- Gives a drive wheel of a cleaning robot its grip on wet tiles, short carpet and the edges of 18 mm door sills.
- Sits on an ABS hub, 18 mm wide, tapering from 62 mm across at its closed face to 61.6 mm at its open face.
- The axle stands 35 mm above the floor.
- Room, counted from the closed face: a wall 1.5 mm outside it, and a gear case 19 mm away on the open side. A roof lies 36.4 mm above the axle.
- Load: up to 117 N downward when someone leans on the robot above this wheel. Drive force up to 20 N, both ways.
- It must neither creep round the hub nor come off sideways.
- Needed: 60,000 a year.

Creep is the main risk, since 20 N pulls along the tread in both directions. I mould TPU straight over the hub: it bonds to ABS, so neither glue nor a stretched fit is needed.

The axle height fixes the outside at 70 mm, which leaves 4 mm of rubber and 1.4 mm to the roof. The width matches the hub's 18 mm, and the edges are rounded by 1.2 mm.

Twenty grooves on each side, 4 mm wide and 1.8 mm deep, give the tread edges that can catch a sill. At least 2 mm of rubber stays under them. Each groove runs from one face to the middle of the tread, and the two rows are staggered by half a pitch, so some rubber always bears on the floor.

The mould parts at the middle of the tread, and each half draws its own row of grooves without slides. The tread falls by 0.1 mm in radius toward each face, which helps it release.

The part in CadQuery (millimetres):

```python
"""Tyre. z runs along the axle toward the gear case, whose face is at z = 0; the closed face lies at z = -19, the open one at z = -1."""

import cadquery as cq

DRAFT = 0.6
WHEEL_D, WHEEL_W, HUB_D, LUGS = 70, 18, 62, 20

AXLE_SPAN = (-WHEEL_W - 1, 8)


def make_tyre():
    r, back = WHEEL_D / 2, AXLE_SPAN[0]
    middle = back + WHEEL_W / 2
    part = (
        cq.Workplane("XZ")
        .polyline([(HUB_D / 2, back), (r - 0.1, back), (r, middle), (r - 0.1, -1), (HUB_D / 2 - 0.2, -1)])
        .close()
        .revolve(360, (0, 0, 0), (0, 1, 0))
        .edges("%CIRCLE")
        .edges(cq.selectors.RadiusNthSelector(-2))
        .fillet(1.2)
    )
    # Staggered grooves between the lugs
    for face, end, offset in ((back, middle, 0), (-1, middle, 0.5)):
        grooves = (
            cq.Workplane("XY", origin=(0, 0, face))
            .polarArray(r, 360 * offset / LUGS, 360, LUGS)
            .rect(3.8, 4)
            .extrude(end - face, taper=DRAFT)
        )
        part = part.cut(grooves)
    return part


result = make_tyre()
```
